Where a robot's mast leaves the body, a collar guides it in a knock and keeps fog out. The mast is an octagon of 162 × 104 mm with flats of 92 and 56 mm, and slides vertically. Measured from the deck that the collar stands on, a rubber wiper is bonded on top at about 89 mm, and four felt pads, 1.5 mm thick, go inside at 65 mm, facing the mast's slanted sides and 0.5 mm off them. The deck has M5 threads at x ±97, y ±18 mm from the mast's axis, but the mast may stand up to 1 mm off centre. The body's thin top cover, which rises 0.16 to the rear, rests its underside on the collar 46 mm up, beside the mast. Its opening leaves 2.8 mm round the collar for foam tape, 4 × 10 mm. Make 200 a year.

The collar must follow the mast closely, so it is a tall octagonal sleeve with a 2 mm gap: 1.5 mm for the felt and 0.5 mm of air. At 200 a year a mould for a sleeve nearly 90 mm tall wouldn't pay, so I print it in tough resin with a 3 mm wall, then sand and paint it.

The mast's place varies by 1 mm, so the screw holes are 7 mm for M5. The fitter sets the collar with 0.5 mm feelers at the pads and then tightens it. Two foot pads, 5 mm thick and 56 mm long, take the screws.

A 4 mm fin on each side carries the cover. Its top is cut to the same 0.16 slope, and it is cut back beside the sleeve, so the foam tape runs round unbroken. The tape is squeezed from 4 to 2.8 mm, or 30 %, if the mast stands centred. With the collar set 1 mm over, the gap is 1.8 mm on one side and 3.8 mm on the other, and there the squeeze is only 5 %, too little to keep fog out. The cover's holes are 5.5 mm for M4 screws, so the fitter shifts it 0.5 mm after the collar before tightening them. That leaves gaps of 2.3 to 3.3 mm, or 43 to 18 %. The sleeve's lower inside edge has a 1 mm chamfer.

The part in CadQuery (millimetres):

```python
"""Collar."""

import cadquery as cq


def pair(x, y):
    return [(x, y), (-x, y)]


def quad(x, y, about=(0, 0)):
    return [(about[0] + i * x, about[1] + j * y) for j in (-1, 1) for i in (1, -1)]


PLATE = 4.76
WALL = 3
BOND = 0.15
BASE_POST = 120
TANK_POST = 192
TOWER_POST = 463
CHASSIS_TOP = 71
MAIN_Z = CHASSIS_TOP + BASE_POST
MAIN_TOP = MAIN_Z + PLATE
MID_Z = MAIN_TOP + TANK_POST
MID_TOP = MID_Z + PLATE
TOP_Z = MID_TOP + TOWER_POST
TOP_TOP = TOP_Z + PLATE
CROWN_Z = 894
CROWN_SLOPE = 0.16
MAST_Y = 98
MAST = (162, 104)
MAST_FLATS = (92, 56)
COLLAR_TOP, COLLAR_PLAY, COLLAR_WALL = 949, 2, 3
COLLAR_FLOAT = 1
COLLAR_SEAL = (4, 10)
COLLAR_SCREWS = quad(97, 18)


def octagon(grow, height, r=8):
    """A prism with the outline of the mast, grown all round."""
    w, d, front, side = *MAST, *MAST_FLATS
    corners = [(w / 2, -side / 2), (w / 2, side / 2), (front / 2, d / 2)]
    corners += [(-x, y) for x, y in corners[::-1]] + [(-front / 2, -d / 2), (front / 2, -d / 2)]
    return (
        cq.Workplane("XY")
        .polyline(corners)
        .close()
        .offset2D(grow, "intersection")
        .extrude(height)
        .edges("|Z")
        .fillet(r + grow)
    )


# the top cover's upper face, seen from the collar's foot
CROWN_PLANE = cq.Plane(
    origin=(0, -MAST_Y, CROWN_Z - TOP_TOP), xDir=(1, 0, 0), normal=(0, -CROWN_SLOPE, 1)
)


def above_crown(depth):
    """The space above the plane that lies depth under the top cover's upper face."""
    return cq.Workplane(CROWN_PLANE).workplane(offset=-depth).rect(400, 400).extrude(150)


height = COLLAR_TOP - TOP_TOP

# foot, and the fins that carry the top cover
foot = (
    cq.Workplane("XY")
    .pushPoints(pair(COLLAR_SCREWS[0][0] - 3, 0))
    .rect(22, 56)
    .extrude(5)
    .edges("|Z")
    .fillet(4)
)
fins = (
    cq.Workplane("XY")
    .pushPoints(pair(MAST[0] / 2 + 16, -4))
    .rect(26, 4)
    .extrude(80)
    .cut(above_crown(WALL + BOND))
)

# the seal passes the fins
seal = octagon(COLLAR_PLAY + COLLAR_WALL + COLLAR_SEAL[0] + 1, height).intersect(
    above_crown(COLLAR_SEAL[1])
)

collar = (
    foot.union(fins)
    .cut(seal)
    .union(octagon(COLLAR_PLAY + COLLAR_WALL, height))
    .cut(octagon(COLLAR_PLAY, height))
)
bore_edges = collar.faces("<Z").val().innerWires()[0].Edges()
collar = collar.newObject(bore_edges).chamfer(1)

result = collar.cut(
    cq.Workplane("XY")
    .workplane(offset=-1)
    .pushPoints(COLLAR_SCREWS)
    .circle((5 + 2 * COLLAR_FLOAT) / 2)
    .extrude(100)
)
```
